Under a delivery robot's cabinet, a cover must hide the frame plate and carry the body's outline down to a scanner gap. Heights are from the floor; x and y from the middle of the wheel axle, y forward.

- Body outline at 268 mm: rear y = −232 with 90 mm corners, front y = 250 with 200 mm corners, about 451 mm wide.
- Frame plate: underside at 224 mm, 6 mm thick, 9 mm inside that outline, with M4 threads at (±150, 60) and (±150, −90).
- Four 25 mm posts pass at (±100, 50) and (±100, −130); a cable duct of 147 × 211 mm passes round (0, −40).
- The scanner's top is at 207 mm. Nothing may hang below 208 mm.
- Behind y = 77 the body shell overlaps the joint by 4 mm. Ahead of it, a foam seal presses on the upper edge.
- Wiped daily; carries only itself. Build rate: 3,000 a year.

The cover is a shallow dish, so I mould it in ABS with a 3 mm wall and a two-plate tool. Its underside lies at 210 mm, 3 mm over the scanner. The flank leans in by 6° and rolls under with a 16 mm radius, which clears the frame plate and releases easily.

The frame plate is 11 mm above the dish's inner floor. Loose spacers would have to be held during assembly, so four conical dimples rise to the plate instead. The M4 screws go in from below, and their heads stay hidden inside the dimples.

Post holes are 26.5 mm and the duct's opening is 148.5 × 212.5 mm, each 1.5 mm over its neighbour, so the cover never carries load from them.

Behind y = 77, the inner half of the wall runs up 4 mm as a lip for the shell's overlap. Ahead of it the edge stays plain for the foam.

The part in build123d (millimetres):

```python
"""Belly."""

import math
from functools import cache
from build123d import *

def polar(radius, angle):
    return Vector(radius, 0).rotate(Axis.Z, angle)


def lean(depth, angle):
    """How far a face at that angle strays over its depth."""
    return depth * math.tan(math.radians(angle))


def paired(*points):
    """Each point on the left and on the right."""
    return [(side * x, *rest) for x, *rest in points for side in SIDES]


def level(z):
    return Plane.XY.offset(z)


def facing_rear(y):
    """The upright plane at y, drawn in x and z; its normal points to the rear."""
    return Plane.XZ.offset(-y)


def grid(x, y, centre=(0, 0)):
    """The four corners of a hole pattern."""
    return [(centre[0] + i * x / 2, centre[1] + j * y / 2) for j in SIDES for i in SIDES]


SIDES = (-1, 1)
UP = (Align.CENTER, Align.CENTER, Align.MIN)
FAR = 600  # past every edge of a cover
WALL = 3  # of all covers
CLEAR = {2.9: 3.4, 3: 3.4, 4: 4.5, 4.2: 4.8, 5: 5.5, 6: 6.6, 16: 16.5}  # clearance hole for each thread
DRAFT = 0.6  # of the mouldings
LAP, LAP_PLAY = 4, 0.2  # at a seam, the inner half of one wall runs on behind the outer half of the next
LIP = (WALL + LAP_PLAY) / 2
REAR = -232
FRONT = 250
REAR_R = 90
FRONT_R = 200
SIDE_DRAFT = DRAFT  # the sides spread toward the front, so that the body shell leaves its mould
SHELL_END, JAMB_R = 81, 60  # where the sides end and turn into the front corners
REAR_CORNER = Vector(133, REAR + REAR_R)
SIDE_START = REAR_CORNER + polar(REAR_R, -SIDE_DRAFT)
SIDE_END = Vector(SIDE_START.X + lean(SHELL_END - SIDE_START.Y, SIDE_DRAFT), SHELL_END)
JAMB_CORNER = SIDE_END - polar(JAMB_R, -SIDE_DRAFT)
JAMB_ANGLE = math.degrees(math.asin((JAMB_CORNER.Y - FRONT + FRONT_R) / (FRONT_R - JAMB_R)))
FRONT_CORNER = JAMB_CORNER - polar(FRONT_R - JAMB_R, JAMB_ANGLE)
BELLY_FOOT = 210
BODY_FOOT = 268
BELLY_DRAFT, BELLY_R = 6, 16
NECK_Y, NECK_D = -40, 25
NECK_POSTS = grid(200, 180, (0, NECK_Y))
DUCT_BORE = (140, 204, 12)
DUCT_WALL = 3.5
PASS_GAP = 1.5  # on the diameter, where a post passes a cover
CABINET_FOOT = 224
DIMPLES, DIMPLE_D = grid(300, 150, (0, -15)), 16
NECK_HOLES = (NECK_POSTS, NECK_D + PASS_GAP)
BELLY_HOLES = [NECK_HOLES, (DIMPLES, CLEAR[4.2])]


def body_plan(inset=0):
    """Outline of belly, body and head."""
    rear, front = (REAR_CORNER.X, REAR + inset), (FRONT_CORNER.X, FRONT - inset)
    start, end = (at - polar(inset, -SIDE_DRAFT) for at in (SIDE_START, SIDE_END))
    jamb = JAMB_CORNER + polar(JAMB_R - inset, JAMB_ANGLE)
    with BuildSketch() as plan:
        with BuildLine():
            RadiusArc(rear, start, inset - REAR_R)
            Line(start, end)
            RadiusArc(end, jamb, inset - JAMB_R)
            RadiusArc(jamb, front, inset - FRONT_R)
            mirror(about=Plane.YZ)
            Line(*paired(rear))
            Line(*paired(front))
        make_face()
    return plan.sketch


def duct_plan(grow=0):
    """Outline of the duct's bore, or by grow outside it."""
    width, length, corner = DUCT_BORE
    with BuildSketch() as plan, Locations((0, NECK_Y)):
        RectangleRounded(width + 2 * grow, length + 2 * grow, corner + grow)
    return plan.sketch


def duct_pass():
    """The opening by which the duct passes a cover."""
    return duct_plan(DUCT_WALL + PASS_GAP / 2)


def slab(plan, foot, top):
    """A plan raised from one height to another."""
    with BuildPart() as raised:
        with BuildSketch(level(foot)):
            add(plan)
        extrude(amount=top - foot, dir=(0, 0, 1))
    return raised.part


def tapered(plan, foot, top, angle=DRAFT, neutral=None):
    """A plan at the height top, or at neutral, narrowing down to foot."""
    with BuildPart() as plug:
        add(slab(plan, foot, top))
        draft(plug.faces().filter_by(Axis.Z, reverse=True), level(top if neutral is None else neutral), -angle)
    return plug.part


@cache
def belly_skin(inset=0):
    """The belly as a solid, with four dimples that reach up to the cabinet plate."""
    with BuildPart() as skin:
        add(tapered(body_plan(inset), BELLY_FOOT + inset, BODY_FOOT, BELLY_DRAFT))
        fillet(skin.faces().sort_by(Axis.Z)[0].edges(), BELLY_R - inset)
        height = CABINET_FOOT - WALL - BELLY_FOOT
        crown = DIMPLE_D / 2 + lean(inset, 22.5)
        with Locations(*[(x, y, BELLY_FOOT + inset) for x, y in DIMPLES]):
            Cone(crown + height, crown, height, align=UP, mode=Mode.SUBTRACT)
        rims = skin.edges().filter_by(GeomType.CIRCLE).filter_by(lambda rim: rim.is_closed).group_by(Axis.Z)
        fillet(rims[0] + rims[-1], 2 * WALL)
    return skin.part


def seam_lip(z):
    """The inner half of the body's wall, which stands up from the height z into the rebate of the cover above."""
    with BuildPart() as lip:
        add(tapered(body_plan(LIP), z, z + LAP, -DRAFT, z))
        add(tapered(body_plan(WALL), z, z + LAP, DRAFT, z), mode=Mode.SUBTRACT)
        split(bisect_by=facing_rear(SHELL_END - LAP))
    return lip.part


with BuildPart() as belly:
    add(belly_skin())
    add(belly_skin(WALL), mode=Mode.SUBTRACT)
    add(seam_lip(BODY_FOOT))
    extrude(duct_pass(), amount=FAR, mode=Mode.SUBTRACT)
    for points, diameter in BELLY_HOLES:
        with Locations(*[(x, y, BELLY_FOOT) for x, y in points]):
            Hole(diameter / 2)

result = belly.part
```
